At each end of a mower a rubber flap hangs to near the ground and catches thrown stones. Design the part that holds the flap's upper edge against the frame.

Datum: the row of screws, z up, x = 0 in the middle.

- The frame offers a steel angle with M6 threads at x = 0, ±170 and ±340. Its face reaches from z = −15 to z = 23.
- The flap is 5 mm EPDM, 724 mm wide, with its top edge at z = 22. It weighs about 1 kg.
- Frame plates stand at x = ±370, and the floor of a box lies at z = 23.
- Outside the flap there are 2.7 mm before the machine's end face; only screw heads may stand further out.
- The flap is dragged through grass and bent when the machine backs over a log. It must not tear at its screws.
- Wet and muddy; 400 a year.

Rubber tears if screw heads alone hold it, so the clamp has to press along far more of the edge than they cover. A flat steel strip does that, though not evenly, with screws 170 mm apart. If 500 N from each screw were spread evenly, at 2.9 N/mm, the strip (I = 48 × 2.66³ / 12 = 75 mm⁴) would bow 2.9 × 170⁴ / (384 × 210 000 × 75) = 0.4 mm midway. The rubber, 37 mm high between strip and angle and with a modulus of about 4 N/mm², would be squeezed only 2.9 × 5 / (4 × 37) = 0.1 mm if it could spread freely, and less in fact, since friction on both faces can make so wide and thin a layer over ten times as stiff. So the strip grips the flap for roughly 25 to 50 mm on each side of a screw, which is a third to three fifths of the edge, and hardly at all midway. Screw heads alone, 10.5 mm wide, would cover 5 × 10.5 / 724 = 7% of it.

It is 2.66 mm S235, which just fills the space up to the machine's end face. It is laser cut, its edges are broken so that they don't cut the rubber, and it is powder coated.

The strip is 724 mm long, like the flap, and leaves 8 mm to the frame plates at each end. It is 48 mm high, from z = 22 at the flap's top edge down to z = −26. That is 11 mm below the angle, so when the flap swings outward it bends round the strip's lower edge, well away from the screw holes.

Five 6.6 mm holes match the threads, and the corners have a 3 mm radius.

CAD program (build123d, mm):

```python
"""Flap strip. Drawn flat, with its origin on the row of screws: y here is the brief's z (up), and z runs outward from the flap's face."""

from build123d import *

DECK_T = 2.66
CLEAR = {3: 3.4, 4: 4.5, 5: 5.5, 6: 6.6, 8: 9, 10: 11, 12: 13.5, 16: 17.5}
BOX_Z = 256
FLAP_X = 362
STRIP_HEIGHT = 48
FLAP_SCREW_Z = 233
FLAP_SCREWS = (-340, -170, 0, 170, 340)
FLAP_TOP = BOX_Z - 1


def holes(places, diameter):
    with BuildSketch() as sketch:
        with Locations(*places):
            Circle(diameter / 2)
    return sketch.sketch


height = STRIP_HEIGHT
thickness = DECK_T

with BuildPart() as sheet:
    with BuildSketch():
        with Locations((0, FLAP_TOP - FLAP_SCREW_Z - height / 2)):
            RectangleRounded(2 * FLAP_X, height, 3)
        add(holes([(x, 0) for x in FLAP_SCREWS], CLEAR[6]), mode=Mode.SUBTRACT)
    extrude(amount=thickness)

result = sheet.part
```
